Steering blades on an underwater vehicle are moved by a crank on a drive unit. If the control fails, something must stop the crank at about 30° to either side of its middle position, before the linkage jams.

Measured from the drive's axis:
- the crank's pin is at 60 mm radius, toward -y in its middle position, and its round screw head is 16 mm in diameter;
- the play in the crank's bolt holes and bearings lets that pin sit up to 1 mm off its place;
- that head's end is level with the drive's mounting flange and it stands 7 mm out from there;
- a round cover, 76 mm in diameter, stands on the flange's centre;
- four M6 screws hold the flange, at (±42, ±14) mm, and are long enough for 3 mm more under their heads.

A knock of 12 N m on the blade comes through as 200 N at the pin. The place is flooded with seawater. Four are needed each year.

The flange's own screws can hold the stop, so it is a flat plate under their heads. It is 3 mm thick, which the screws allow, and the crank's screw head, 7 mm high, meets its edge fully. Laser-cut 316 suits seawater and needs no tool.

An arc-shaped notch, 20 mm wide at 60 mm radius, is cut for the head to swing in. Its end centres are at ±28°, and its round ends are 2 mm larger in radius than the head, which touches them on a strip under 1 mm wide. With 2 mm of play the crank stops at about 29.9°.

The head needs that play. The plate can slip 0.6 mm toward the notch, 0.3 mm in its own screw holes and 0.3 mm in the flange's, and the pin can sit 1 mm off its place: 1.6 mm together. In a notch with only 0.3 mm of play the head could rub on the inner edge and jam the steering, and 1.5 mm would still be 0.1 mm short.

The plate is 104 mm wide, which leaves horns about 14 mm wide outside the notch. By Hertz's formula for a cylinder in a hollow, a 200 N blow puts a peak of √(200 × 106,000 / (π × 3 × 40)) = 237 MPa on the contact, where 40 mm is 8 × 10 / 2. Under such a contact 316 begins to yield at about 1.67 × 205 = 340 MPa, so it bears the blow.

The central opening, which breaks out at the top, clears the cover by 0.3 mm. Between it and the notch, 12 mm of metal ties the two horns together.

The part in build123d (millimetres):

```python
"""Stop plate."""

from functools import cache
from build123d import *

CLEAR = {3: 3.4, 4: 4.5, 5: 5.5, 6: 6.6, 8: 9, 10: 11, 16: 17, 20: 21, 24: 25}
ARM = 60
SHOULDER_HEAD = 16
STOP_ANGLE, STOP_T, STOP_W, STOP_Y = 28, 3, 104, (-58, 22)  # the angle is that of the notch's end centres
STOP_PLAY = 2  # all round the head, which so stops 1.9 degrees past the end centres
POD_MOUNT = [(x, y) for x in (-42, 42) for y in (-14, 14)]
CAN_FLANGE = 76
DOWN = (Align.CENTER, Align.CENTER, Align.MAX)


def at_height(points, z):
    return [Pos(x, y, z) for x, y in points]


def bore(places, *steps):
    """Holes down the -z of each place; a step is a diameter and its depth."""
    with Locations(*places):
        for diameter, depth in steps:
            Cylinder(diameter / 2, depth, align=DOWN, mode=Mode.SUBTRACT)


@cache
def make_stop_plate():
    """Lies under a steering pod's screws; the head of the crank's shoulder screw swings between its horns."""
    with BuildPart() as part:
        with BuildSketch() as outline:
            with Locations((0, STOP_Y[0])):
                Rectangle(STOP_W, STOP_Y[1] - STOP_Y[0], align=(Align.CENTER, Align.MIN))
            Circle(CAN_FLANGE / 2 + 0.3, mode=Mode.SUBTRACT)
            with BuildLine(mode=Mode.PRIVATE) as swing:
                CenterArc((0, 0), ARM, -90 - STOP_ANGLE, 2 * STOP_ANGLE)
            SlotArc(swing.line.edge(), SHOULDER_HEAD + 2 * STOP_PLAY, mode=Mode.SUBTRACT)
            fillet([corner for corner in outline.vertices() if round(corner.Y, 3) in STOP_Y], 2)
        extrude(amount=STOP_T)
        bore(at_height(POD_MOUNT, STOP_T), (CLEAR[6], STOP_T))
    return part.part


result = make_stop_plate()
```
